- Pressed into the top of a fruit by hand, it holds the fruit upright while a chuck turns it from below.
- Datum: the lower face of the arm's nose, 32 mm across; z is up.
- Turns in two sealed 688 bearings (8 bore, 16 outside, 5 wide) set in the nose from z = 0 to 10. Their inner rings are 10.6 across; a recess of 14 mm bore goes on to z = 13.
- With no fruit in, the nose stops 40 mm above the chuck's disc. Blades 26 high stand on the disc, at least 12 mm from the axis.
- Load: 150 N down, and up to 42 N sideways from the peeling knife; 187 rpm.
- Fruit acid, daily washing.
- 200 made a year.

Because it enters food, the point is 304 stainless, turned in one piece from bar and passivated.

It reaches 30 mm below the nose and is 40.5 mm long with its stem, so it stops 10 mm above the disc when the arm comes down on an empty chuck. The cone has an included angle of about 31° and grows to 14 mm. That is slim enough to push in by hand and stays between the blades.

A 10 mm shoulder sits on the inner ring alone and carries the push. It also keeps the 14 mm part 1 mm away from the nose, which stands still.

The stem is 7.97 mm, 0.03 under the bearing's bore, and is bonded with retaining compound, so no nut or clip is needed at its hidden end. With 42 N at the tip, the stem's root sees 42 × 30 = 1260 Nmm, or 25 MPa.

CAD program (FreeCAD, mm):

```python
"""Centre point."""

import FreeCAD as App
import Part
from FreeCAD import Vector

point_d = 14
point_l = 30
point_bearing_w = 5
bond = 0.03


def turned(*profile):
    """A round piece from its half section, as (diameter, z)."""
    points = [Vector(d / 2, 0, z) for d, z in profile]
    face = Part.Face(Part.makePolygon(points + points[:1]))
    return face.revolve(Vector(0, 0, 0), Vector(0, 0, 1), 360)


seat = 2 * point_bearing_w

result = turned((0, -point_l), (0.6, -point_l), (point_d, -6), (point_d, -1), (10, -1), (10, 0), (8 - bond, 0), (8 - bond, seat),
                (7, seat + 0.5), (0, seat + 0.5))
Part.show(result)
```
